Pilots strap a battery 72 x 35 x 25 mm on top of this racing quadcopter, and the part to design is the platform under it. The pack must lie flat, lengthwise, centred on the craft's centre, which is the datum (x sideways, y tailward, mm). Its strap is 20 wide and 1.2 thick, passes underneath and is centred at y = 7.5.

Six posts with M3 threads end level, 12 mm above the craft's main plate, at (±20, -20), (±20, 32) and (±5, 94). Below lie a 36 mm square flight controller at the datum, which wants air, and a radio receiver 17 wide between y = 50 and 78, which should stay in view. Battery and extra payload press or pull with up to 10 N. Damp grass is usual. Yearly need: 20.

A flat pack rules out raised screw heads. The six holes are therefore countersunk at 90° to 6.3 mm, which takes 1.45 mm of a 3 mm plate and leaves 1.55 mm of straight hole.

Plywood, laser-cut, then countersunk and varnished, is strong enough. With 10 N midway between post rows 52 mm apart, the moment is 130 N mm. About 36 mm of wood remains across the weakest line, between strap slots and vents, so the stress is 130 x 6 / (36 x 3²) = 2.4 MPa.

The strap slots' inner edges are 40 mm apart, which lets the strap rise beside a 35 mm pack. Each slot is 30 mm long at its inner edge, so a 20 mm strap can shift a little. Outside them 4.5 mm of wood remains. Two shaped vents open over the flight controller, but the pack above and the strap below cover them in flight. The controller's air then comes from the sides, where the 12 mm gap under the deck is open between the posts. Two 23 x 5.5 mm slots keep the receiver in view. Behind the pack the deck tapers to 20 mm at the tail.

The part in build123d (millimetres):

```python
"""Battery deck."""

from build123d import *

PLY = 3
M3_CLEAR = 3.4  # laser-cut holes
SINK_D = 6.3


def both(*points):
    """Each place on the left and on the right."""
    return [(side * x, y) for x, y in points for side in (1, -1)]


DECK_FRONT = both((20, -20))
DECK_REAR = both((20, 32))
TAIL_REAR = both((5, 94))
DECK_SCREWS = DECK_FRONT + DECK_REAR + TAIL_REAR
TAIL_KNEE = 102
DECK_HALF = [(12.5, -30), (17, -32), (29.5, -17.5), (29.5, 32), (17.5, 44.5), (10, TAIL_KNEE)]
STRAP_SLOT = [(20, -8), (25, -13), (25, 27), (20, 22)]
DECK_SLOTS, DECK_SLOT = both((7.5, 57)), (23, 5.5)
DECK_VENT = [(9.5, 4.2), (6.6, 5.5), (5.6, 9.4), (3.8, 9), (1.8, 16.5), (1.1, 16.5), (1.1, 5.3), (3.3, 6), (4, 3.8), (7.7, 3)]  # its spire
VENT_BOW_IN, VENT_BOW_OUT = [(9.1, 1.2), (7.9, -0.4)], [(9.7, -1.5), (11.9, 1.3)]  # its horn, round two arcs
VENT_TIP = [(4, -1.8), (4, -2.7)]


def mirrored(points):
    return [(-x, y) for x, y in reversed(points)]


def whole(half):
    """A symmetric outline from its left half."""
    return half + [p for p in mirrored(half) if p[0]]


def polygons(*outlines):
    with BuildSketch() as sketch:
        for points in outlines:
            twice_area = sum(a[0] * b[1] - b[0] * a[1] for a, b in zip(points, points[1:] + points[:1]))
            Polygon(*(points if twice_area > 0 else points[::-1]), align=None)
    return sketch.sketch


def at(points, z):
    return [Pos(x, y, z) for x, y in points]


def deck_vents():
    with BuildSketch() as vents:
        with BuildLine():
            Polyline(*DECK_VENT)
            ThreePointArc(DECK_VENT[-1], *VENT_BOW_IN)
            Polyline(VENT_BOW_IN[-1], *VENT_TIP, VENT_BOW_OUT[0])
            ThreePointArc(*VENT_BOW_OUT, DECK_VENT[0])
        make_face()
        mirror(about=Plane.YZ)
    return vents.sketch


outline, strap_slots, vents = polygons(whole(DECK_HALF)), polygons(STRAP_SLOT, mirrored(STRAP_SLOT)), deck_vents()
with BuildPart() as plate:
    with BuildSketch():
        add(outline)
        add([strap_slots, vents], mode=Mode.SUBTRACT)
        with Locations(*DECK_SLOTS):
            SlotOverall(*DECK_SLOT, rotation=90, mode=Mode.SUBTRACT)
    extrude(amount=PLY)
    with Locations(*at(DECK_SCREWS, PLY)):  # sunk heads: the pack lies flat on the wood
        CounterSinkHole(M3_CLEAR / 2, SINK_D / 2, counter_sink_angle=90)

result = plate.part
```
